In a ball launcher, a swinging arm's shaft is joined to its gear sector only through four rubber bushes; this piece makes that joint. The datum is the shaft's end face, 20 mm across and flush with the sector; angles run clockwise as one looks at that face. The shaft has M4 threads at 6 mm radius at 0° and 180°, and 10 mm deep holes for 4 mm dowels at the same radius at 80° and 280°. The bushes, 5 mm bore and 6.5 mm long, sit in the sector on a 60 mm circle at 45°, 135°, 225° and 315°. Each shot sends up to 17 N m through the joint and turns the sector up to 3° against the shaft. A loose 6 mm magnet in an open pocket at 39 mm radius, 270°, must be kept in. 10,000 a year.

The piece has to carry 17 N m from four pegs to two dowels. Die casting in A380 makes plate and pegs as one, so no pins are pressed in; the holes are then drilled and reamed in one jig.

Each peg takes 17/(4 × 0.030) = 142 N. At 5 mm across and 6.2 mm long, loaded at mid-length, it bends at about 36 MPa. It stays 0.3 mm short of the bush's depth and tapers 1° for the die.

The dowels are more heavily loaded: 17/(2 × 0.006) = 1,420 N each. In a 4 mm plate that presses at 89 MPa, which the casting bears, so 4 mm is the thickness. The uneven dowel angles let the cover go on one way only.

The plate is a rounded square of about 55 mm with a lobe reaching 43 mm from the centre. The lobe lies over the magnet and still holds it in when the sector moves 3°, or 2 mm there.

The part in build123d (millimetres):

```python
"""Pitch cover. Dowelled and screwed to the shaft's end; its pegs stand in the sector's buffers, and its lobe shuts the magnet in.
The outer face is at z = 0; the face at z = 4 lies on the shaft's end, and z runs on into the shaft and the sector."""

import math
from build123d import *

M4_HOLE = 4.5
SECTOR_BOLTS = 12
COVER_T = 4
PITCH_MAGNET = (39, -36)
BUFFER, BUFFER_CIRCLE = (5, 16, 6.5), 60
DOWEL_HOLE = 4.06
SECTOR_SCREWS_AT = (0, 180)
SECTOR_DOWELS_AT = (80, 280)
sin, cos, tan = (lambda a, f=f: f(math.radians(a)) for f in (math.sin, math.cos, math.tan))


def polar(r, angle):
    return r * cos(angle), r * sin(angle)


def ring_of(d, count, first=45):
    return [polar(d / 2, first + 360 * k / count) for k in range(count)]


CUT = Mode.SUBTRACT


def level(z, x=0, y=0):
    return Plane((x, y, z), x_dir=(1, 0, 0), z_dir=(0, 0, 1))


def outline(points, r=0):
    """A polygon with corners of radius r; a third number gives a corner a radius of its own."""
    flat = [tuple(p[:2]) for p in points]
    turn = sum(a[0] * b[1] - a[1] * b[0] for a, b in zip(flat, flat[1:] + flat[:1]))
    with BuildSketch() as sketch:
        Polygon(*(flat if turn > 0 else flat[::-1]), align=None)
        for p in points:
            if radius := p[2] if len(p) > 2 else r:
                fillet(sketch.vertices().sort_by_distance((*p[:2], 0))[0], radius)
    return sketch.sketch.face()


def prism(profile, plane, height, draft=0):
    """The profile drawn out from the plane, up or down, narrowing by the draft."""
    solid = Solid.extrude_taper(profile, (0, 0, abs(height)), draft) if draft else Solid.extrude(profile, (0, 0, abs(height)))
    return plane.location * (solid if height > 0 else solid.mirror(Plane.XY))


def pad(profile, plane, height, draft=0, mode=Mode.ADD):
    add(prism(profile, plane, height, draft), mode=mode)


def posts(plane, points, d, height, draft=0, mode=Mode.ADD):
    """Round bosses, or holes, of diameter d at the plane."""
    tip, made = d - 2 * abs(height) * tan(draft), []
    for p in points:
        foot = Plane(plane.from_local_coords(tuple(p)), x_dir=plane.x_dir, z_dir=plane.z_dir * math.copysign(1, height))
        made.append(Solid.make_cone(d / 2, tip / 2, abs(height), foot) if draft else Solid.make_cylinder(d / 2, abs(height), foot))
    add(made, mode=mode)


def holes(plane, points, d, depth):
    posts(plane, points, d, depth, mode=CUT)


COVER_PEGS = ring_of(BUFFER_CIRCLE, 4)
COVER_SCREW_HOLES, COVER_DOWEL_HOLES = ([polar(SECTOR_BOLTS / 2, a) for a in angles] for angles in (SECTOR_SCREWS_AT, SECTOR_DOWELS_AT))


def pitch_cover_casting():
    r, top = BUFFER_CIRCLE / 2 * cos(45) + 6.5, level(COVER_T)
    with BuildPart() as part:
        pad(outline([(-r, r), (r, r), (r, -r), (9, -r), (4, -PITCH_MAGNET[0] - 4, 3), (-4, -PITCH_MAGNET[0] - 4, 3), (-9, -r), (-r, -r)], 6), top, -COVER_T, 3)
        posts(top, COVER_PEGS, BUFFER[0], BUFFER[2] - 0.3, 1)
    return part.part


with BuildPart() as part:
    add(pitch_cover_casting())
    holes(level(0), COVER_SCREW_HOLES, M4_HOLE, COVER_T)
    holes(level(0), COVER_DOWEL_HOLES, DOWEL_HOLE, COVER_T)

result = part.part
```
